A slim camera mast of 2 mm sheet stands at the front of a rover's side rail, and this part braces it on the rail's top. The datum is where the mast's rear face meets the rail's top, in line with the rail's holes. The rail has two 3.7 mm holes, 9.0 and 20.3 mm behind the mast; the mast has two, 16 and 25 mm up and 1.3 mm inboard. Behind stands the end of a sloping strut, whose nearest corner is 23 mm behind the mast at 27 mm up, and which falls away to 42 mm behind at the rail. A knock of 10 N on the camera, 243 mm up, may come from any side. Two are needed a year. Screws can be reached only from below the rail and from in front of the mast.

Screws come from two directions at right angles and there's no room for nuts, so a solid block with tapped holes is simplest. I saw it from 12 x 30 mm flat bar in 6061-T6, then drill and tap it in a jig.

The rear rail hole, 20.3 mm back, needs metal behind it, but the strut's corner is only 23 mm back higher up. So the back is sawn at 20°: the block is 27.5 mm long at the rail and 16.5 mm at the top. It clears the strut's corner by about 5 mm and keeps some 2 mm of wall behind the hole.

All four holes are M3, tapped 8 mm deep and drilled to 10 mm. The upright ones end 4.5 mm below the lower front one. A sideways knock gives 10 x 0.243 = 2.4 N m. On a half width of 5.7 mm that pulls each rail screw with about 215 N, which the threads carry.

The model, in build123d:

```python
"""Mast foot. A bar end whose back is bevelled to clear the strut.

The origin is in the middle of the bar's width, 0.34 mm inboard of the datum; x is outboard, y to the rear, z up.
"""

import math
from build123d import *

SHEET = 2
CHANNEL = 32
RING = 16
HALF = CHANNEL / 2
RING_STEP = RING / 2 * math.cos(math.radians(45))  # a ring hole's offset, along and across
SIDE_X = 248  # middle plane of side rails, struts, posts, rockers and wheel pairs
INNER_X = SIDE_X - HALF
LOWER_Z = 308
ANGLE_HOLE = 11
MAST_Y = 48
MAST_FRONT_Y = MAST_Y - RING_STEP - ANGLE_HOLE
FOOT_SECTION, FOOT_L, FOOT_BEVEL, FOOT_TAP = (12, 30), 22, 20, 8  # braces the mast on the rail
FOOT_AT = Vector(SIDE_X - FOOT_SECTION[0] / 2, MAST_FRONT_Y + SHEET, LOWER_Z + HALF)
FOOT_DOWN = [Vector(SIDE_X - RING_STEP, MAST_Y + k * RING_STEP, FOOT_AT.Z) for k in (-1, 1)]
FOOT_FRONT = [Vector(INNER_X - SHEET + ANGLE_HOLE, FOOT_AT.Y, FOOT_AT.Z + z) for z in (16, 25)]

width, height = FOOT_SECTION
slant = height / 2 * math.tan(math.radians(FOOT_BEVEL))
with BuildPart() as foot:
    with BuildSketch(Plane.YZ):
        Polygon((0, 0), (FOOT_L + slant, 0), (FOOT_L - slant, height), (0, height), align=None)
    extrude(amount=width / 2, both=True)
    for spots, out in ((FOOT_DOWN, (0, 0, -1)), (FOOT_FRONT, (0, -1, 0))):
        with Locations(*[Plane(origin=p - FOOT_AT, z_dir=out) for p in spots]):
            Hole(1.5, FOOT_TAP)
            Hole(1.25, FOOT_TAP + 2)

result = foot.part
```
